- Where it works: behind a small circuit card in a data plug, where eight shielded wire pairs come in to be soldered.
- Datum (mm): the card's rear edge is x = 0, rearward positive; y from the card's centre, z from its mid-plane. The card is 1 thick.
- Each pair is 1.7 wide and 0.85 high. Four lie above the card and four below, at y ±1.6 and ±4.8, z ±0.925.
- It must hold this spacing during soldering, and stay on the card by itself until then.
- Afterwards a hot melt is moulded over the joints at low pressure. It must not run back along the cable.
- Housing: 14.7 wide inside, floor at z −2.05.
- 200,000 a year.

Spacing the pairs and stopping the melt are one job if each pair has its own closed window. The part is a block 12.6 wide, 4 high and 2.5 long with eight windows of 1.8 × 0.95, which leaves each pair 0.05 a side. In a window of its own size, a pair that runs slightly large would jam or tear its shield. The gap is still thin, so little melt gets past. A comb with open slots would be quicker to load, but it would leak at the open ends.

Injection-moulded PA6 suits the thin sections: 0.6 round the outside, 0.9 between the rows and 1.4 between neighbours. All windows run along the draw, so the mould needs no slides.

Two forks reach forward at y ±3.2, in the gaps between pairs. Each is 0.8 wide, with prongs 0.7 thick, and takes the card's rear edge in a slot 1.2 high and 1 deep. The block then stands 1 behind the card, and the pairs in its windows lie level with the card's faces.

The block must stay on the card by itself, and cards of this thickness vary by about ±0.1. In a plain slot as high as the card is thick, nothing would grip: a thin card would be 0.1 loose, and a thick one wouldn't go in. So the slot has room for the thickest card, and each prong has a pointed crush rib along it, 0.2 high, 0.2 wide at its foot and sloped over the first 0.3 from the mouth. The ribs leave 0.8, so they are squeezed by 0.1 to 0.3 in all, and they too run along the draw.

The model, in CadQuery:

```python
"""Organiser. A block with a window for each pair, which dams the melt. Two forks take the card's rear edge.
Here x = 0 is the block's front face, 1 behind the card's rear edge."""

import cadquery as cq

STOP = 4.2  # a stop face on the plug; this, CARD_X and ORGANISER_X are measured from the plug's tip
CARD_X = STOP - 2.5
CARD_T = 1
SHARP_R = 0.2
CARD_L = 24
PAIR_W = 1.7
PAIR_H = 0.85
PAIR_PLAY = 0.05  # a side, between a pair and its window
WIRE_D = 0.25
INNER_Y, OUTER_Y = 1.6, 4.8
DRAIN_Y = (INNER_Y + OUTER_Y) / 2  # middle of the gap between two pairs, where a fork stands
PAIRS = {"TX1": (1, -OUTER_Y, (-3, 5.5), (-1, 5)), "RX1": (-1, OUTER_Y, (3.5, 2), (1, 5)),
         "TX2": (-1, -OUTER_Y, (-4, 4), (-2, 3)), "RX2": (1, OUTER_Y, (4.5, 5.5), (3, 3.5)),
         "TX3": (1, -INNER_Y, (-1, 6.5), (-2, 6.5)), "RX3": (-1, INNER_Y, (2.5, 3.5), (0.5, 6.5)),
         "TX4": (-1, -INNER_Y, (-1.5, 3), (-2, 1.5)), "RX4": (1, INNER_Y, (0.5, 4), (0, 2))}
ORGANISER_X, ORGANISER_L, ORGANISER_W, ORGANISER_H, FORK_L, FORK_W, FORK_H = 26.7, 2.5, 12.6, 4, 2, 0.8, 2.6
SLOT_H, RIB, RIB_LEAD = 1.2, 0.2, 0.9  # room for the thickest card; crush ribs, as high as wide; depth of the wedge that slopes their ends
ROW_Z = (CARD_T + PAIR_H) / 2
SIDES = (1, -1)

windows = (
    cq.Workplane("YZ")
    .pushPoints([(y, s * ROW_Z) for s, y, *_ in PAIRS.values()])
    .rect(PAIR_W + 2 * PAIR_PLAY, PAIR_H + 2 * PAIR_PLAY)
    .extrude(ORGANISER_L)
    .edges("|X")
    .fillet(WIRE_D / 2)
)
organiser = (
    cq.Workplane("YZ")
    .rect(ORGANISER_W, ORGANISER_H)
    .extrude(ORGANISER_L)
    .edges("|X")
    .fillet(SHARP_R)
    .cut(windows)
)

# The slot's upper side, with the notch that leaves a crush rib on the prong; the lower side mirrors it
slot_top = [(-FORK_W, SLOT_H / 2), (-RIB / 2, SLOT_H / 2), (0, SLOT_H / 2 - RIB), (RIB / 2, SLOT_H / 2), (FORK_W, SLOT_H / 2)]
card_slot = (
    cq.Workplane("YZ")
    .polyline(slot_top + [(y, -z) for y, z in slot_top[::-1]])
    .close()
    .extrude(FORK_L)
    .translate((CARD_X + CARD_L - ORGANISER_X - FORK_L, 0, 0))
)
mouth = (  # slopes the ribs' ends, so that the card finds its way in
    cq.Workplane("XZ")
    .polyline([(-FORK_L, SLOT_H / 2), (RIB_LEAD - FORK_L, 0), (-FORK_L, -SLOT_H / 2)])
    .close()
    .extrude(FORK_W, both=True)
)
fork = cq.Workplane().box(FORK_L, FORK_W, FORK_H).translate((-FORK_L / 2, 0, 0)).cut(card_slot).cut(mouth)
for s in SIDES:
    organiser = organiser.union(fork.translate((0, s * DRAIN_Y, 0)))

result = organiser
```
